The fuel tank and the oil tank of a diesel crawler each have a clean-out hole of 150 mm in a wall of 4.8 mm steel. The lid over it must bolt on and seal, and that wall is too thin to hold the screws. Design what goes between.

Datum: the hole's centre and the wall's outer face. The lid is a disc 6.4 mm thick, 210 mm across, with eight 9 mm holes on a 182 mm circle. Under it lies a bought flange gasket, 150 x 210 x 2 mm, with the same holes. The screws are M8 x 20. Liquid stands at most 0.75 m above the centre, and the tank is shaken by the engine. A hand with a rag must pass. 24 a year.

The liquid presses on the lid with little more than 100 N, so strength isn't the question. What matters is a flat seat and enough thread to squeeze the gasket.

A ring of S355, 12.7 mm thick, is welded round the hole. After lid and gasket, an M8 x 20 screw has 11.6 mm left: nearly one and a half diameters of thread, and 1 mm short of the tank's wall. The tapped holes can go right through the ring, because the wall closes them from behind and no liquid reaches the threads. That takes a tight weld round the bore, where ring and wall lie flush, as well as the fillet round the outside. With the outer weld alone, fuel or oil would creep between ring and wall into the tapped holes and leak out along the screws.

Bore and outside follow the gasket, 150 and 210 mm, so the whole 30 mm width of the seat is used and the opening isn't narrowed. The eight M8 holes lie on the 182 mm circle.

It is plasma-cut and tapped. Plate of this thickness keeps flatter under the weld than a thin flange would, and a 2 mm fibre gasket takes up what remains.

The part in CadQuery (millimetres):

```python
"""Tank ring."""

import math
import cadquery as cq

T13 = 12.7


def polar(radius, angle, centre=(0, 0)):
    return (centre[0] + radius * math.cos(math.radians(angle)), centre[1] + radius * math.sin(math.radians(angle)))


def bolt_circle(diameter, count, centre=(0, 0), start=0):
    return [polar(diameter / 2, start + 360 * k / count, centre) for k in range(count)]


HAND_HOLE_D = 150
CLEAN_OUT_D = 210
CLEAN_OUT_BOLTS = bolt_circle(182, 8)

t = T13
hole = 8
bore = HAND_HOLE_D

result = (
    cq.Workplane("XY")
    .circle(CLEAN_OUT_D / 2)
    .circle(bore / 2)
    .extrude(t)
    .faces(">Z")
    .workplane(origin=(0, 0, t))
    .pushPoints(CLEAN_OUT_BOLTS)
    .hole(hole)
)
```
